A raised machine platform is fenced by welded tube railings. This is the lower rail of one panel; it stops a person from slipping through under the handrail.

- The panel's two outer legs are tubes of 42.4 mm, with 1600 mm between their axes.
- A third post, also 42.4 mm, stands halfway and may be drilled to let the rail through.
- The rail's axis is 445 mm above the platform's frame, in the plane of the legs.
- It must bear a person standing on it: 1000 N midway between two posts.
- All joints are welded and painted, and gaps should be small enough to weld without filling.
- One panel of this length per machine, 40 a year.

A rail in one length is stiffer and quicker to line up than two short ones, so it runs through the middle post. That rules out the legs' own 42.4 mm tube. The next size down, 33.7 mm, still leaves about 4 mm of post on each side of the hole.

With a 2.6 mm wall its section modulus is 1835 mm³. A person of 1000 N in the middle of an 800 mm bay gives 1000 x 800 / 4 / 1835 = 109 N/mm², well below the yield of S235.

The tube is sawn to 1580 mm. Both ends are then coped to a 42.5 mm diameter on the legs' axes, so they wrap round the legs with next to no gap. A square cut would touch only at two points and leave a wide gap to fill with weld.

The model, in CadQuery:

```python
"""Middle knee rail. The origin is on its axis, halfway between the legs and 445 above the platform's frame."""

import cadquery as cq

TOP_TUBE = (42.4, 3.2)
MID_TUBE = (33.7, 2.6)
MIDDLE_PANEL = 1600

long = MIDDLE_PANEL

saddles = (
    cq.Workplane("XY", origin=(0, 0, -30))
    .pushPoints([(-long / 2, 0), (long / 2, 0)])
    .circle((TOP_TUBE[0] + 0.1) / 2)
    .extrude(60)
)

result = (
    cq.Workplane("YZ", origin=(10 - long / 2, 0, 0))
    .circle(MID_TUBE[0] / 2)
    .circle(MID_TUBE[0] / 2 - MID_TUBE[1])
    .extrude(long - 20)
    .cut(saddles)
)
```
